A lifting carriage needs its side play set by hand. An acetal wear plug, 28.08 mm across and 19.7 mm long, slides on the web of a steel channel. Your part holds the plug and sets its distance from the web.

Measured from the outer face of the carriage plate, the web is 34 mm away. The plate is 12 mm thick and the channel's mouth is 48 mm wide. The plug's face should end up 0.3 mm from the web, and must be adjustable again as it wears.

Setting is done from behind the plate, where over 100 mm is free of anything solid; behind the left-hand plate two loose 6 mm cables hang 38 mm away and can be pushed aside. The channel side is out of reach. The web pushes on the plug with up to 2 kN, and friction drags it along with about 400 N. 1200 pieces a year.

A screw through the plate gives both the support and the adjustment. I turn it from S355 with an M20 x 1.5 thread, so a fifth of a turn moves the plug 0.3 mm.

The head is a cup, 34 mm outside and 8 mm deep. Its 28 mm bore grips the plug with 0.08 mm of press, and it passes the 48 mm mouth easily. The back of the cup stands 7 mm off the plate, so the screw can be wound either way.

Behind the plate 18 mm of thread remains, enough for a thin locknut. An 8 mm hex socket in the end holds the setting while the nut is tightened. The key's short arm, about 44 mm, needs 18 + 44 = 62 mm behind the plate to go in, so on the left the cables are pushed aside first.

Friction bends the screw at the 17.6 mm undercut under the cup with 400 x 29.7 / 535 = 22 MPa, and about as much in the thread at the plate.

CAD program (OpenSCAD, mm):

```openscad
// Block screw. M20 x 1.5. Set with a hex key from inside the raised carriage to leave 0.3 between side block and rail, and locked by its nut.

$fn = 96;

eps = 0.01;

LEAD = 0.5;  // lead-in chamfer
HEX_KEY = 8;  // ISO 2936 key; its socket is broached in a drilled hole
HEX_DEPTH = 8;
HEX_HOLE = [8.2, 10];
STUD_D = 34;
BLOCK_D = 28;
CUP_END = -30;
CUP_BACK = 7;
CUP_FLOOR = 14;
CUP_RIM = 22;

// A blind hole from the origin up, with a 118 degree drill point.
module drill(d, depth) {
    r = d / 2;
    rotate_extrude()
        polygon([[0, -eps], [r, -eps], [r, depth], [0, depth + r / tan(59)]]);
}

// In the lower end of a stud along z.
module hex_socket(z) {
    translate([0, 0, z]) {
        drill(HEX_HOLE[0], HEX_HOLE[1]);
        translate([0, 0, -eps])
            cylinder(r = HEX_KEY / sqrt(3), h = HEX_DEPTH + eps, $fn = 6);
    }
}

r = STUD_D / 2;
bore = BLOCK_D / 2;

difference() {
    rotate_extrude()
        polygon([
            [0, CUP_END],
            [10 - 1.2, CUP_END], [10, CUP_END + 1.2],
            [10, CUP_BACK - 3],
            [8.8, CUP_BACK - 3],
            [8.8, CUP_BACK],
            [r, CUP_BACK],
            [r, CUP_RIM - LEAD], [r - LEAD, CUP_RIM],
            [bore + LEAD, CUP_RIM], [bore, CUP_RIM - LEAD],
            [bore, CUP_FLOOR],
            [0, CUP_FLOOR]
        ]);
    translate([0, 0, CUP_FLOOR])
        rotate([180, 0, 0])
            drill(12, 1);
    hex_socket(CUP_END);
}
```
